This piece slides up and down a microscope's guide block and carries the optical head. Heights are from the lower plate's seat at mid setting; depths are forward from the guide's face; sides are from the midline.

- Guide: 24 mm wide, heights -24 to +39, with a 60° dovetail groove, 14.6 mm wide at 5 mm depth once its gib is in. Travel: 23 mm up, 18 down.
- Stop slot in the guide's face: 8.8 mm right, looking forwards, -7.25 to +36.25 high, for a 2.5 mm dog.
- Rack behind the slide, -18 to +64.5: M2 screws at -14 and 60.5, 2 mm dowel at -8.5.
- Lower plate: step 12.2 deep; M5 stud at depth 8; 2 mm dowels at depth 3, ±9.
- Top plate at 65: M3 screws at depth 5.8, ±8.3; 2 mm dowels at depth 10, ±9.
- Lamp pin, 3.4 x 5 mm, right side, height 4, depth 8.
- Loads: head 13 N; rack 310 N against the stop.
- 400 a year.

A slide and a carrier for two plates are wanted in one stiff piece. It is milled from free-machining brass bar with a standard 60° cutter and painted black, with the slide masked.

The body is 12 x 24 x 65 mm: as wide as the guide, and 0.2 mm shallower than the lower plate's step. The dovetail on its back is 5 mm deep and runs 18 mm below the body as a tail. At the top of the travel the guide still holds 34 mm of it; without the tail only 16 mm would remain. The dovetail's sharp edges are cut back 0.3 mm a side.

An M4 hole at height 12, 8.8 mm off the midline, takes a dog-point screw from the front. The dog then meets the slot's ends at exactly 23 mm up and 18 mm down. The 310 N acts 8.8 mm to one side of it, a moment of 2700 N mm, which 34 mm of guide takes with about 80 N.

Dowel holes are reamed to 2.02 mm. The lamp's hole is 3.5 mm wide and 6 mm deep, with a countersunk mouth.

The part in CadQuery (millimetres):

```python
"""Upright. The lower plate's seat, height 0, is at Z = 124; X runs forward from the guide's face, Y to the left of the midline."""

from math import radians, tan
import cadquery as cq

BLOCK_W = 24
BLOCK_EDGE = 0.4
DOVE_W = 14.6
DOVE_DEPTH = 5
DOVE_ANGLE = 60
DOVE_LAND = 0.3
DOG_Y = -8.8
DOG_Z = 136
RACK_BASE = 106
RACK_TOP = 188.5
RACK_END = 4
RACK_PIN_Z = 115.5
RACK_SCREWS = (RACK_BASE + RACK_END, RACK_TOP - RACK_END)
PITCH = {2: 0.4, 2.5: 0.45, 3: 0.5, 4: 0.7, 5: 0.8, 6: 1, 8: 1.25}  # metric coarse
RACK_TAP = 6
PLATE_TAP = 6.5
PEG_TAP = 10.5
DOWEL_SLIP = 0.02
PIN_D = 2
PIN_SUNK = 4.5
UPRIGHT_D, UPRIGHT_BASE, UPRIGHT_TOP = 12, 124, 189
LAMP_X, LAMP_Z, LAMP_D, LAMP_MOUTH, LAMP_DEPTH = 8, 128, 3.5, 5.5, 6
PLATE_SCREW_X = 5.8
PLATE_SCREW_Y = 8.3
LOWER_PIN_X = 3
PLATE_PIN_X = 10
PIN_Y = 9
PEG_X = 8
PEG_THREAD = 5


def drilled(d, depth, *mouth):
    """A blind hole down from the origin, with the drill's point, below a wider mouth."""
    profile = [(0, 0), *(mouth or [(d / 2, 0)]), (d / 2, -depth), (0, -depth - 0.3 * d)]
    return cq.Workplane("XZ").polyline(profile).close().revolve(360, (0, 0), (0, 1)).val()


def core_drill(d, depth):
    """The drill for a tapped hole, and how deep it goes."""
    return {8: 6.8}.get(d, round(d - PITCH[d], 2)), depth + 3 * PITCH[d]


def tapped(d, depth):
    core, core_depth = core_drill(d, depth)
    return drilled(core, core_depth, (d / 2, 0), (d / 2, -depth), (core / 2, -depth))


def reamed(d, depth):
    """A blind reamed hole, over the deeper one that was drilled for it."""
    core = round(d - 0.2, 1)
    return drilled(core, depth + 0.5, (d / 2, 0), (d / 2, -depth), (core / 2, -depth))


def holes(tool, plane, origin, points=((0, 0),)):
    """The tool at each point of a plane, to be cut from the part."""
    return (
        cq.Workplane(plane, origin=origin)
        .pushPoints(points)
        .eachpoint(lambda loc: tool.moved(loc), True)
    )


def flank(x):
    """The slide's half width at x."""
    return DOVE_W / 2 - (DOVE_DEPTH + x) / tan(radians(DOVE_ANGLE))


upright = (
    cq.Workplane("XY", origin=(0, 0, UPRIGHT_BASE))
    .box(UPRIGHT_D, BLOCK_W, UPRIGHT_TOP - UPRIGHT_BASE, centered=(False, True, False))
    .edges("|Z")
    .chamfer(BLOCK_EDGE)
)

# the slide, with a land along each sharp edge
root = flank(0)
land_y = DOVE_W / 2 - DOVE_LAND
land_x = -DOVE_DEPTH + DOVE_LAND * tan(radians(DOVE_ANGLE))
slide = (
    cq.Workplane("XY", origin=(0, 0, RACK_BASE))
    .polyline([
        (0, -root),
        (0, root),
        (land_x, land_y),
        (-DOVE_DEPTH, land_y),
        (-DOVE_DEPTH, -land_y),
        (land_x, -land_y),
    ])
    .close()
    .extrude(RACK_TOP - RACK_BASE)
)
upright = upright.union(slide)

# holes through the slide and the block
upright = (
    upright
    .cut(cq.Workplane("YZ").center(0, RACK_SCREWS[0]).circle(1).extrude(-DOVE_DEPTH))  # M2
    .cut(cq.Workplane("YZ").center(0, RACK_PIN_Z).circle((PIN_D + DOWEL_SLIP) / 2).extrude(-DOVE_DEPTH))
    .cut(cq.Workplane("YZ").center(DOG_Y, DOG_Z).circle(2).extrude(UPRIGHT_D))  # M4
)

# blind holes
pin_hole = reamed(PIN_D + DOWEL_SLIP, PIN_SUNK)
lamp_hole = drilled(
    LAMP_D, LAMP_DEPTH, (LAMP_MOUTH / 2, 0), (LAMP_D / 2, -(LAMP_MOUTH - LAMP_D) / 2)
)
upright = (
    upright
    .cut(holes(pin_hole, "XY", (PLATE_PIN_X, 0, UPRIGHT_TOP), [(0, -PIN_Y), (0, PIN_Y)]))
    .cut(holes(pin_hole, "YX", (LOWER_PIN_X, 0, UPRIGHT_BASE), [(-PIN_Y, 0), (PIN_Y, 0)]))
    .cut(holes(tapped(2, RACK_TAP), "ZY", (-DOVE_DEPTH, 0, RACK_SCREWS[1])))
    .cut(holes(
        tapped(3, PLATE_TAP), "XY", (PLATE_SCREW_X, 0, UPRIGHT_TOP),
        [(0, -PLATE_SCREW_Y), (0, PLATE_SCREW_Y)],
    ))
    .cut(holes(tapped(PEG_THREAD, PEG_TAP), "YX", (PEG_X, 0, UPRIGHT_BASE)))
    .cut(holes(lamp_hole, "XZ", (LAMP_X, -BLOCK_W / 2, LAMP_Z)))  # for a lamp holder's pin
)

result = upright
```
